- This screw tightens the C-clamp of a portable drum mixer by hand.
- Datum: the face of the clamp's fixed jaw. The screw runs square to it in an M10 × 1.5 thread that reaches from 54.5 to 74.5 mm.
- It must close on the thinnest drum rim, so nearly to the jaw itself, and open for rims of 40 mm.
- At its inner end it carries a swivelling pad with an 8 mm bore. The screw's tip bears 2 mm behind the pad's front. The pad's lip closes to 6.5 mm and ends 7 mm behind that tip.
- A 6 mm round bar slides through its outer end as the handle. A hand puts in up to 10 N·m, which presses with 5 kN on a dry thread and 7.5 kN on an oiled one.
- Stations are wet. 1,000 are needed a year.

Every surface but the cross hole is round about one axis, so I turn the screw in one piece from free-cutting steel and zinc plate it against the wet.

The tip is a 7.6 mm ball on a 6 mm neck. The ball turns freely in the pad's 8 mm bore but can't pass its 6.5 mm lip. The neck is the thinnest section: 5,000/28.3 = 177 N/mm² dry and 265 oiled, against a yield of some 400 for cold-drawn bar. It runs 9.5 mm from the tip, so the thread stays clear of the pad's lip.

The head starts 76 mm from the tip. With the pad right against the jaw, the clamp's outer face is 72.5 mm from the tip, so the head still has 3.5 mm to go.

The head is 13 mm across. A 6.2 mm hole for the bar leaves 3.4 mm on each side; in the 10 mm thread it would leave 1.9. Its end is rounded for the hand.

The part in CadQuery (millimetres):

```python
"""Clamp screw. M10 screw with a ball tip for the pad and a cross hole for the handle; z = 0 is the tip, not the jaw's face, and z runs outward to the head."""

import cadquery as cq

M10 = (10, 1.5)
TIP_D, NECK_D, NECK_END = 7.6, 6, 9.5
SCREW_L, HEAD_D, HEAD_L = 90, 13, 14
HANDLE_HOLE = 6.2

r, head, thread = TIP_D / 2, SCREW_L - HEAD_L, M10[0] / 2

screw = (
    cq.Workplane("XZ")
    .polyline([(0, r), (NECK_D / 2, r), (NECK_D / 2, NECK_END), (thread - 1, NECK_END), (thread, NECK_END + 1), (thread, head),
               (HEAD_D / 2, head + 1.5), (HEAD_D / 2, SCREW_L), (0, SCREW_L)])
    .close()
    .revolve(360, (0, 0, 0), (0, 1, 0))
    .faces(">Z").edges().fillet(3)
)
screw = screw.union(cq.Workplane("XY", origin=(0, 0, r)).sphere(r))

handle_hole = (
    cq.Workplane("YZ", origin=(0, 0, SCREW_L - HEAD_L / 2))
    .circle(HANDLE_HOLE / 2)
    .extrude(HEAD_D / 2 + 1, both=True)
)

result = screw.cut(handle_hole)
```
